Behind the two doors of a cart's control cabinet sits a frame that they seal and lock against. Datum: the middle of the cabinet's front.
- The cabinet is 796 × 316 mm inside, with 2 mm bend radii in its upper corners. The frame is welded in, 20 mm behind the front.
- Two doors, centred at ±190 mm, are 378 wide and 270 high between their folded edges.
- A gasket 12 mm wide runs round each opening, on the frame, and must land inside those edges.
- Switches on the left door reach in through its opening, from −309 to −80 mm.
- The right door's lock, 22 mm thick, passes at +47, 22 below the middle. Its cam reaches 36 mm toward the left and must catch at least 15 mm of frame.
- 60 a year.

The gasket sizes the openings. With 12 mm all round inside a door's 270 mm, an opening can be at most 246 high; I take 242, which leaves 2 mm top and bottom. Each is 326 wide, centred at ±191, with R8 corners that a gasket can follow.

That leaves a 56 mm bar between them. The lock passes beside it, and the cam's tip, at +11, reaches 17 mm behind the bar's edge at +28. The left opening runs from −354 to −28, so the switches swing clear.

The frame is flat DC01, laser-cut to 795 × 315 mm. At the cabinet's own inside size, 796 × 316 mm, it would have no play, and a cabinet folded a few tenths too small wouldn't take it. Weld and sealant close the 0.5 mm a side. Its corners are rounded by 2 mm to sit in the cabinet's bends. I make it 3 mm thick, since the cam pulls on the bar's edge while the gasket pushes the door away.

The part in FreeCAD (millimetres):

```python
"""Door frame. z = 0 is its rear face, 23 mm behind the cabinet's front; z points toward the doors."""

import FreeCAD as App
import Part
from FreeCAD import Vector

CABINET_W = 800
CABINET_H = 320
CABINET_T = 2
CABINET_IN = CABINET_H - 2 * CABINET_T
DOOR_FRAME_T = 3
FRAME_PLAY = 0.5  # a side, in the folded cabinet
WINDOW = (326, 242)
WINDOW_X = 191
WINDOW_R = 8


def rounded_plate(width, height, radius, x=0):
    """A plate of the frame's thickness, centred on (x, 0), with rounded corners."""
    plate = Part.makeBox(width, height, DOOR_FRAME_T, Vector(x - width / 2, -height / 2, 0))
    corners = [e for e in plate.Edges if abs(e.Vertexes[0].Z - e.Vertexes[1].Z) > DOOR_FRAME_T / 2]
    return plate.makeFillet(radius, corners)


frame = rounded_plate(CABINET_W - 2 * CABINET_T - 2 * FRAME_PLAY, CABINET_IN - 2 * FRAME_PLAY, CABINET_T)
for x in (-WINDOW_X, WINDOW_X):
    frame = frame.cut(rounded_plate(*WINDOW, WINDOW_R, x))

result = frame
Part.show(result)
```
